Floor and side walls for the rear half of a rover's sealed electronics box, under a hood that rises toward the back. It carries the battery over rough ground.

Datum: centre line, front edge of this part, top of the frame; y rearward.

- Width 600. An aluminium rear wall closes it at y = 213.5; its top flange runs 19 forward down the slope.
- The box's front half ends at y = −2. Sealant fills the gap, over a 1 mm strap bonded inside, which laps 11 onto this floor and its walls.
- Hood land: 130.5 high at y = 0, rising 14°. M4 screws at x ±286, y 9.6 and 106.7.
- M5 frame screws from below: (±287.5, 30), (±150, 202.5).
- Battery, 3.6 kg: M4 at x ±120, y 83 and 127.
- Other units, M4, x pair at y: −266/−144 at 65 and 155; 169/251 at 40; 194/256 at 105; 179/251 at 149; 139/179 at 110; 116/154 and 37/99 at 26; 159/201 at 178.
- Dust and showers.
- Two a year.

The sloping hood sets the shape. The side walls are cut to a 14° top edge, and their lips are folded along that slope, so the gasket lies on one flat plane. Each lip is 22 mm wide and stops 0.5 mm short of the rear wall's flange. Behind it the wall runs on as a small tab under that flange, which closes the corner for welding.

The part is 1.5 mm 5052 sheet, laser-cut and folded with a 1.5 mm inside radius. The alloy takes that bend and welds without filler trouble, and no tool has to be paid for.

The floor has no openings except screw holes. Twenty-two are 5.4 mm for M4 clinch nuts and four are 6.4 mm for M5. Nuts fixed in the floor let a battery or fuse be changed from above, with the box still on its frame.

The model, in CadQuery:

```python
"""Rear tub. Its front edge, the brief's y = 0, lies at y = 130 here; x and z are the brief's."""

from math import cos, radians, sin, sqrt, tan
import cadquery as cq

SIDES = (1, -1)  # left, right
CLINCH_HOLE = {4: 5.4, 5: 6.4}
TUBE = 25
BOX_W, BOX_SEAM, BOX_REAR = 600, 128, 345
RAIL_X = (BOX_W - TUBE) / 2
REAR_TUBE_Y = BOX_REAR - TUBE / 2
SIDE_FIX_Y, REAR_FIX_X = (100, 160), 150
SHEET, BEND_R, BOX_H, LIP, CORNER_GAP, ROOF_SLOPE = 1.5, 1.5, 130, 22, 0.5, 14
FOLD = SHEET + BEND_R
REAR_LIP = 19
SEAM_GAP = 2
LID_SCREW_IN = 14
LIP_X = BOX_W / 2 - LID_SCREW_IN
HOOD_L = (BOX_REAR - BOX_SEAM) / cos(radians(ROOF_SLOPE))
HOOD_SCREW_FROM = 12
HOOD_SCREW_PITCH = 100
EAVES_SCREWS = [(s * LIP_X, HOOD_SCREW_FROM + k * HOOD_SCREW_PITCH) for s in SIDES for k in (0, 1)]
UNITS = {"Arm driver": (110, 70, 26, [(150, -143), (-150, -143)]), "Wheel driver": (80, 65, 26, [(200, 50), (-200, 50)]),
         "Computer": (110, 100, 45, [(-205, 195)]), "Radio": (110, 50, 25, [(-205, 285)]),
         "Converter": (70, 50, 30, [(210, 170)]), "Contactor": (50, 50, 55, [(225, 235)]), "Main fuse": (60, 26, 22, [(215, 279)]), "Tap fuses": (28, 40, 22, [(159, 240)]),
         "Precharge relay": (26, 26, 26, [(135, 156)]), "Precharge resistor": (50, 20, 14, [(68, 156)]), "Charge fuse": (30, 20, 14, [(180, 308)])}
EAR = 6
UNIT_SCREWS = [(x + s * (length / 2 + EAR), y) for length, _, _, places in UNITS.values() for x, y in places for s in SIDES]
BATTERY = (210, 120, 75)
BATTERY_Y = 235
CLAMP_SCREWS = [(s * (BATTERY[0] / 2 + 15), y) for s in SIDES for y in (-22, 22)]

FLAT_X = BOX_W / 2 - FOLD
ROOF = cq.Plane(
    origin=(0, BOX_SEAM, BOX_H),
    xDir=(1, 0, 0),
    normal=(0, -sin(radians(ROOF_SLOPE)), cos(radians(ROOF_SLOPE))),
)
TUB_SCREWS = [(s * x, y) for x, y in ((RAIL_X, SIDE_FIX_Y[0]), (RAIL_X, SIDE_FIX_Y[1]), (REAR_FIX_X, REAR_TUBE_Y)) for s in SIDES]
BATTERY_SCREWS = [(x, BATTERY_Y + y) for x, y in CLAMP_SCREWS]
REAR_START, REAR_END, RIDGE_FROM = BOX_SEAM + SEAM_GAP, BOX_REAR - SHEET, HOOD_L - REAR_LIP
ROOF_LIP = (SEAM_GAP + CORNER_GAP, RIDGE_FROM - CORNER_GAP)
FLOOR_HOLES = [(TUB_SCREWS, CLINCH_HOLE[5]), (UNIT_SCREWS + BATTERY_SCREWS, CLINCH_HOLE[4])]


def floor_plate(start, end):
    """The floor from start to end along y, with the holes that fall there."""
    floor = cq.Workplane("XY", origin=(0, start, 0)).box(2 * FLAT_X, end - start, SHEET, centered=(True, False, False))
    for places, d in FLOOR_HOLES:
        points = [(x, y) for x, y in places if start < y < end]
        floor = floor.cut(cq.Workplane("XY").pushPoints(points).circle(d / 2).extrude(SHEET))
    return floor


def eaves(y, under=FOLD):
    """How high the rear tub's side wall is at y, so far under the roof."""
    return BOX_H + (y - BOX_SEAM) * tan(radians(ROOF_SLOPE)) - under / cos(radians(ROOF_SLOPE))


RIDGE_TAB = [(p.y, p.z) for p in (ROOF.toWorldCoords((0, RIDGE_FROM, -z)) for z in (FOLD, SHEET))] + [(REAR_END - 2, eaves(REAR_END - 2, SHEET)), (REAR_END, eaves(REAR_END))]  # closes the corner under the rear wall's lip

side = BOX_W / 2
outer, inner = FOLD * sqrt(0.5), BEND_R * sqrt(0.5)  # from a bend's centre to the middle of its arcs, along x and z


def roof_lip(start, end):
    plane = cq.Plane(origin=ROOF.toWorldCoords((0, end, 0)), xDir=ROOF.xDir, normal=ROOF.yDir * -1)
    return (
        cq.Workplane(plane)
        .moveTo(side, -FOLD)
        .threePointArc((FLAT_X + outer, -FOLD + outer), (FLAT_X, 0))
        .lineTo(side - LIP, 0)
        .lineTo(side - LIP, -SHEET)
        .lineTo(FLAT_X, -SHEET)
        .threePointArc((FLAT_X + inner, -FOLD + inner), (side - SHEET, -FOLD))
        .close()
        .extrude(end - start)
    )


bend = (
    cq.Workplane("XZ", origin=(0, REAR_END, 0))
    .moveTo(FLAT_X, 0)
    .threePointArc((FLAT_X + outer, FOLD - outer), (side, FOLD))
    .lineTo(side, FOLD + 1)
    .lineTo(side - SHEET, FOLD + 1)
    .lineTo(side - SHEET, FOLD)
    .threePointArc((FLAT_X + inner, FOLD - inner), (FLAT_X, SHEET))
    .close()
    .extrude(REAR_END - REAR_START)
)
wall = (
    cq.Workplane("YZ", origin=(side - SHEET, 0, 0))
    .polyline([(REAR_START, FOLD), (REAR_END, FOLD), *RIDGE_TAB[::-1], (REAR_START, eaves(REAR_START))])
    .close()
    .extrude(SHEET)
)
half = bend.union(wall).union(roof_lip(*ROOF_LIP))
tub = floor_plate(REAR_START, REAR_END).union(half).union(half.mirror("YZ"))
tub = tub.cut(cq.Workplane(ROOF).pushPoints(EAVES_SCREWS).circle(CLINCH_HOLE[4] / 2).extrude(-SHEET))

result = tub
```
